One of two jaws that close a gripper's fingers on a paper cup. Its drive lies across the gripper from its finger, so it has to pass over the other jaw. 100 a year.

Datum: tool axis, flange face z 0; jaws shut. It opens 15 mm toward −x.

- Driven pad: top at z 23.7, x −5.5 to 20.5, y 18.5, 7 wide; M3 threads at x 2.5 and 16.5. A fixed cover lies at z 23.
- Finger: seats on a face at x −9, y −34 to −12, with two M4 screws from outside at y −23, z 61 and 81.
- The other jaw opens toward +x. Its blade fills x 3 to 9 at y −34 to 6; its base fills y −22.5 to −14.5 up to z 29.7, with screw heads to 32.7.
- Grip: 37.5 N at most along x, at z 139, y −23.
- Splashed with coffee.

The jaw is an upright blade on a foot. The foot, 8 wide and 6 thick, lies along the pad and takes its two screws. The blade is 6 mm thick, from x −9 to −3, which leaves 6 mm to the other blade when shut.

From the foot at y 18.5 the blade has to get across to y −23. Its lower edge therefore rises to z 33.7 before it crosses the other jaw's base, 1 mm over those screw heads. Above that, a sloping gusset carries the load across, with 6 mm radii in the hollow corners.

The weakest place is the foot, just beside the blade. There 37.5 N acts on 139 − 24 = 115 mm: 4,310 N mm on an 8 × 6 section gives 90 MPa. The 41.5 mm from foot to finger in y adds 37.5 × 41.5 / 64 = 24 MPa. Together that is under half of what 6061-T6 bears before it yields.

I mill it from one block. A bent sheet would spring under the grip, and a screwed-on blade would add a joint just where the moment is high.

CAD program (CadQuery, mm):

```python
"""Far jaw."""

import cadquery as cq

GRIP_FLOOR = 6
RAIL_Y = 18.5
RAIL_H = 10
RAIL_GROOVE = 0.5
RACK_L = 26
RACK_T = 5
RACK_PAD_H = 3.2
JAW_SCREWS = (-9, 5)
RAIL_Z = GRIP_FLOOR - RAIL_GROOVE
RACK_Z = RAIL_Z + RAIL_H
JAW_Z = RACK_Z + RACK_T + RACK_PAD_H
STROKE = 15  # of each jaw
JAW_GAP, JAW_T, JAW_BASE, JAW_BASE_W, JAW_END, GUSSET_END, GUSSET_TOP = 3, 6, 6, 8, 89, 52, 6
FINGER_Y = -23
FINGER_H = 22
FINGER_SCREWS = (61, 81)
CLEAR = {2: 2.4, 2.5: 2.9, 3: 3.4, 4: 4.5, 6: 6.6, 8: 9}
FINGER_LOW, FINGER_HIGH = FINGER_Y - FINGER_H / 2, FINGER_Y + FINGER_H / 2
JAW_STEP = JAW_Z + JAW_BASE + 4
FAR_BLADE = [(FINGER_LOW, JAW_STEP), (FINGER_LOW, JAW_END), (FINGER_HIGH, JAW_END), (FINGER_HIGH, GUSSET_END), (GUSSET_TOP, JAW_STEP + 5),
             (RAIL_Y + JAW_BASE_W / 2, JAW_STEP - 1), (RAIL_Y + JAW_BASE_W / 2, JAW_Z), (-2, JAW_Z), (-10, JAW_STEP)]  # steps over the near jaw's base
HOLLOW_CORNERS = [(y, round(z, 3)) for y, z in (FAR_BLADE[3], FAR_BLADE[4], FAR_BLADE[8])]
way = -1

reach = JAW_GAP + JAW_T + (STROKE + RACK_L) / 2

blade = (
    cq.Workplane("YZ")
    .workplane(offset=way * (JAW_GAP + JAW_T / 2))
    .polyline(FAR_BLADE)
    .close()
    .extrude(JAW_T / 2, both=True)
    .edges("|X")
    .filter(lambda e: (round(e.Center().y, 3), round(e.Center().z, 3)) in HOLLOW_CORNERS)
    .fillet(6)
)

base = cq.Workplane(
    "XY", origin=(way * (JAW_GAP + JAW_T - reach / 2), -way * RAIL_Y, JAW_Z)
).box(reach, JAW_BASE_W, JAW_BASE, centered=(True, True, False))

jaw_holes = (
    cq.Workplane("XY", origin=(0, 0, JAW_Z))
    .pushPoints([(way * (x - STROKE / 2), -way * RAIL_Y) for x in JAW_SCREWS])
    .circle(CLEAR[3] / 2)
    .extrude(JAW_BASE)
)

finger_holes = (
    cq.Workplane("YZ")
    .pushPoints([(FINGER_Y, z) for z in FINGER_SCREWS])
    .circle(2)
    .extrude(JAW_GAP + JAW_T, both=True)
)

result = blade.union(base).cut(jaw_holes).cut(finger_holes)
```
